The end of a rubber belt, 50 mm wide and 3 mm thick, turns down over the outer face of a 25.4 mm high rail and must be held there. Two M6 screws, 25 mm apart on the rail's mid-height, pass through holes in the belt; they have 18 mm washers. The belt carries a tub of grapes, and if it takes the tub's full trial load alone in a 2 g bump, it pulls with 470 N. The piece wanted spreads the screws' pressure over the belt. People brush past it, and it gets wet. With eight belt ends on a robot, sixteen are needed a year.

Screws alone would press on two small spots and let the rubber tear from its holes. A stiff plate presses the belt over its whole width, so friction shares the 470 N with the holes.

I make it 50 mm long, as wide as the belt, and 24 mm high, just under the rail's 25.4 mm, so it doesn't stand out past the rail's edges. Mild steel S235, 2 mm thick, bends less between the screws than aluminium of the same thickness. The two holes are 6.6 mm, 25 mm apart, and the 18 mm washers lie fully on the plate.

It is flat, so the laser cuts outline and holes in one go. The corners have a 3 mm radius and the piece is tumbled, since hands and sleeves pass it. Powder coating keeps off rust.

CAD program (CadQuery, mm):

```python
"""Sling clamp."""

import cadquery as cq

CLEAR = {3: 3.4, 4: 4.5, 5: 5.5, 6: 6.6, 8: 9, 10: 11}
CLAMP, SLING_SCREWS = (50, 24, 2), (-12.5, 12.5)

result = (
    cq.Workplane("XY")
    .box(*CLAMP, centered=(True, True, False))
    .edges("|Z")
    .fillet(3)
    .faces(">Z")
    .workplane(origin=(0, 0, CLAMP[2]))
    .pushPoints([(x, 0) for x in SLING_SCREWS])
    .hole(CLEAR[6])
)
```
